We need 1,500 hubs a year for a food mixer's wire whip. Datum: the whip's axis, and the plane where the wires emerge; "behind" is toward the mixer.

- Mixer shaft: 34.93 mm, entering from behind. Its 12.7 × 54 mm cross pin, centred 74.75 mm behind, drives with 38 N m either way.
- Lock, 43 mm behind and square to that pin: a 7.9 mm plunger carrying 250 N, its 12 mm shoulder resting 24 mm from the axis. An M14 × 1 bushing, 8.5 mm long below its 16 mm collar, seats at 40 mm. Its spring room must drain.
- 36 ends of 3 mm wire, at 69 mm radius, leaning out 34 degrees, in six groups at 9 degree pitch. Behind, they hook inward on a 6 mm centreline radius with 6 mm legs.
- Cover ring, 136 mm outside and 92.6 mm inside, seated 17 mm behind; M4 screws at 59 mm radius between groups.

Whole whip under 3 kg. Hot washing.

With 3 kg for the whole whip, I use A356 aluminium, gravity die cast with 1.5 degrees of draft and then machined. The socket is 75 mm across at its end. Past the lead-in, that leaves 5.5 mm of wall beyond a 64 mm slot for the cross pin. The slot is 12.9 mm wide, and each of its walls takes about 880 N. The bore is 35.1 mm and open at both ends, so it drains.

A rib on one side gives the bushing its depth and a milled flat for its collar. A 3 mm hole runs from the spring room into the bore along its lowest line, 6 mm below the plunger's centreline. With the lock shut, the plunger's 12 mm shoulder leaves 1.5 mm of the hole's height open. At 4.8 mm the hole would stay clear of the bushing's thread, but the shoulder would cover all but 0.3 mm of it, and it would hardly drain. At 6 mm it cuts a groove in that thread, so it is drilled before the bushing's hole; the collar covers the groove's end. It leaves 0.5 mm of wall under the plunger's guide, whose upper side carries the whip.

The flange's front slopes square to the wires, so a drill enters the 3.2 mm holes without wandering. Behind, each hole runs over a rounded root into a slot 3.4 mm wide, with about 4 mm of metal between neighbours at the inner ends. The slot floors fall away by 8 degrees, so that the wire can be overbent by its springback.

The part in CadQuery (millimetres):

```python
"""Hub. z is 0 where the wires emerge and runs away from the mixer, so it points down in use."""

from math import acos, cos, radians, sin, tan
import cadquery as cq

FACE_Z, FLARE = 3.5, 34  # the wires lean out by FLARE, square to the sloping face
RIM_R, RIM_BACK_R, RIM_BACK_Z, RIM_ROUND = 75.5, 68.5, -17, 2
TOP_Z, SOCKET_R, DRAFT = -84, 37.5, 1.5
RIB_R, RIB_ANGLE, RIB_ROUND, FOOT_H = 41, 48, 4, 12
CAST_FILLET, CAST_ROUND = 3, 1
COVER_T = 3
SCREW_R = 59
SPIGOT_R = 46
SCREW_D = 4
SCREW_PITCH = 0.7
SCREW_TAP_L, SCREW_DRILL_L = 8.5, 10.5
BACK_Z = RIM_BACK_Z - COVER_T
BORE_D, BORE_LEAD, BORE_BREAK = 35.1, 1.5, 0.5
DRIVE_W, DRIVE_L, DRIVE_H, DRIVE_ROUND = 12.9, 64, 15.8, 5  # the slot for the cross pin
LOCK_Z = -43
PAD_R, PAD_W, PAD_ROUND = 40, 24.5, 4  # the flat on the rib that the collar sits on
SEAT_R, GUIDE_D, DRAIN_D, DRAIN_OFF = 24, 8, 3, 6  # the spring's room drains into the bore, under the nose and past the plunger's shoulder
BUSH_D = 14
BUSH_PITCH = 1
BUSH_TAP_L = 10.5
COLLAR_D = 16
WIRE_D = 3
HOLE_R = 69
HOLE_D = 3.2
MOUTH_D = 3.8
GROUPS, GROUP_HOLES, HOLE_PITCH, GROUP_TURN = 6, 6, 9, 10
HOOK_R = 6
HOOK_L = 6
HOOK_PLAY, OVERBEND = 0.4, 8  # the slot's floor falls away by the wire's springback
HOOK_ANGLE = 90 - FLARE
BURIED = (-RIM_BACK_Z - WIRE_D / 2 - HOOK_R * (1 - sin(radians(FLARE)))) / cos(radians(FLARE))
TAIL = HOOK_R * radians(HOOK_ANGLE) + HOOK_L
GROUP_PITCH = 360 / GROUPS
HOLE_ANGLES = [GROUP_TURN + GROUP_PITCH * g + HOLE_PITCH * (h - (GROUP_HOLES - 1) / 2) for g in range(GROUPS) for h in range(GROUP_HOLES)]
ROOT = (HOLE_R - BURIED * sin(radians(FLARE)), -BURIED * cos(radians(FLARE)))
FACE_R = HOLE_R - FACE_Z / tan(radians(FLARE))
RIM_Z = (HOLE_R - RIM_R) * tan(radians(FLARE))
LOCK = cq.Plane(origin=(PAD_R, 0, LOCK_Z), xDir=(0, 0, -1), normal=(1, 0, 0))


def make_socket():
    """A round with a rib between two tangent faces; the rib's foot spreads onto the flange."""
    tangent = radians(RIB_ANGLE / 2) + acos(SOCKET_R / RIB_R)
    knee_r = RIB_R + (BACK_Z - FOOT_H - TOP_Z) * tan(radians(DRAFT))
    x, y = SOCKET_R * cos(tangent), SOCKET_R * sin(tangent)
    outline = (
        cq.Workplane("XZ")
        .polyline([(0, TOP_Z), (RIB_R, TOP_Z), (knee_r, BACK_Z - FOOT_H), (knee_r + FOOT_H, BACK_Z), (0, BACK_Z)])
        .close()
        .revolve(360, (0, 0, 0), (0, 1, 0))
        .edges("%CIRCLE").edges(">>Z[-2]").fillet(CAST_FILLET)
        .rotate((0, 0, 0), (0, 0, 1), 180)
    )
    socket = (
        cq.Workplane("XY", origin=(0, 0, TOP_Z))
        .moveTo(x, y)
        .threePointArc((-SOCKET_R, 0), (x, -y))
        .lineTo(SOCKET_R / cos(tangent), 0)
        .close()
        .extrude(BACK_Z - TOP_Z, taper=-DRAFT)
        .intersect(outline)
    )
    return (
        socket.edges()
        .filter(lambda e: e.Center().x > SOCKET_R and abs(e.tangentAt(0.5).z) > 0.1)
        .fillet(RIB_ROUND)
        .edges("<Z").fillet(CAST_ROUND)
    )


def make_hub_body():
    """The flange, revolved from its section, with the socket on its back."""
    body = (
        cq.Workplane("XZ")
        .polyline([(0, BACK_Z), (RIM_BACK_R, BACK_Z), (RIM_BACK_R, RIM_BACK_Z), (RIM_R, RIM_Z), (FACE_R, FACE_Z), (0, FACE_Z)])
        .close()
        .revolve(360, (0, 0, 0), (0, 1, 0))
        .edges("%CIRCLE").edges(">>Z[-2]").fillet(RIM_ROUND)
        .union(make_socket())
    )
    back = body.faces("|Z").faces(">Z[1]").val()
    return body.newObject(back.innerWires()[0].Edges()).fillet(CAST_FILLET)


def hook_line(angle):
    """The middle of a wire's end, bent inward by this angle: the middle and end of its bend, and the end of its leg."""
    lean, half, full = (radians(FLARE + a) for a in (0, angle / 2, angle))
    x, z = ROOT[0] - HOOK_R * cos(lean), ROOT[1] + HOOK_R * sin(lean)
    middle = (x + HOOK_R * cos(half), z - HOOK_R * sin(half))
    end = (x + HOOK_R * cos(full), z - HOOK_R * sin(full))
    leg = (end[0] - HOOK_L * sin(full), end[1] - HOOK_L * cos(full))
    return middle, end, leg


def make_wire_way():
    """A countersunk hole through the flange, and behind it a round-bottomed slot over whose root the wire is bent."""
    middle, end, leg = hook_line(HOOK_ANGLE + OVERBEND)
    core = (
        cq.Workplane("XZ", origin=(0, HOOK_PLAY / 2, 0))
        .moveTo(*ROOT)
        .threePointArc(middle, end)
        .lineTo(*leg)
        .lineTo(leg[0], BACK_Z)
        .lineTo(ROOT[0], BACK_Z)
        .close()
        .extrude(HOOK_PLAY)
    )
    slot = core.shell(WIRE_D / 2).union(core)
    depth = BURIED + TAIL
    hole = (
        cq.Workplane("XZ")
        .polyline([(0, 1), (MOUTH_D / 2 + 1, 1), (HOLE_D / 2, (HOLE_D - MOUTH_D) / 2), (HOLE_D / 2, -depth), (0, -depth)])
        .close()
        .revolve(360, (0, 0, 0), (0, 1, 0))
        .rotate((0, 0, 0), (0, 1, 0), FLARE)
        .translate((HOLE_R, 0, 0))
    )
    return slot.union(hole)


bore_r = BORE_D / 2
hub = make_hub_body()

# bore, and the rebate for the cover
bore = (
    cq.Workplane("XZ")
    .polyline([(0, TOP_Z), (bore_r + BORE_LEAD, TOP_Z), (bore_r, TOP_Z + BORE_LEAD), (bore_r, FACE_Z - BORE_BREAK),
               (bore_r + BORE_BREAK, FACE_Z), (0, FACE_Z)])
    .close()
    .revolve(360, (0, 0, 0), (0, 1, 0))
)
rebate = cq.Workplane("XY", origin=(0, 0, TOP_Z)).circle(RIM_R).circle(SPIGOT_R).extrude(RIM_BACK_Z - TOP_Z)
hub = hub.cut(bore).cut(rebate)

# slot for the cross pin, with its lead-in
drive = (
    cq.Workplane("XY", origin=(0, 0, TOP_Z))
    .rect(DRIVE_W, DRIVE_L)
    .extrude(DRIVE_H)
    .edges("|Z").fillet(DRIVE_ROUND)
)
lead_in = (
    cq.Workplane("XY", origin=(0, 0, TOP_Z))
    .placeSketch(
        cq.Sketch()
        .rect(DRIVE_W + 2 * BORE_LEAD, DRIVE_L + 2 * BORE_LEAD)
        .vertices()
        .fillet(DRIVE_ROUND + BORE_LEAD)
    )
    .extrude(BORE_LEAD, taper=45)
)
hub = hub.cut(drive).cut(lead_in)

# pad, thread, spring room, guide and drain of the lock
pad = (
    cq.Workplane("XY")
    .box(COLLAR_D, 2 * SOCKET_R, PAD_W)
    .edges("|Y").fillet(PAD_ROUND)
    .translate((PAD_R + COLLAR_D / 2, 0, LOCK_Z))
)
hub = (
    hub.cut(pad)
    .copyWorkplane(cq.Workplane(LOCK))
    .pushPoints([(0, 0)])
    .cboreHole(BUSH_D - BUSH_PITCH, BUSH_D, BUSH_TAP_L, PAD_R - SEAT_R)
    .pushPoints([(0, 0)])
    .hole(GUIDE_D, PAD_R)
    .pushPoints([(-DRAIN_OFF, 0)])
    .hole(DRAIN_D, PAD_R)
)

# tapped holes for the cover
screws = cq.Workplane("XY", origin=(0, 0, RIM_BACK_Z)).polarArray(SCREW_R, GROUP_TURN + GROUP_PITCH / 2, 360, GROUPS)
hub = hub.cut(screws.circle(SCREW_D / 2).extrude(SCREW_TAP_L))
hub = hub.cut(screws.circle((SCREW_D - SCREW_PITCH) / 2).extrude(SCREW_DRILL_L))

way = make_wire_way().val()
ways = [way.rotate(cq.Vector(0, 0, 0), cq.Vector(0, 0, 1), angle) for angle in HOLE_ANGLES]
hub = hub.cut(cq.Workplane(obj=cq.Compound.makeCompound(ways)))

result = hub
```
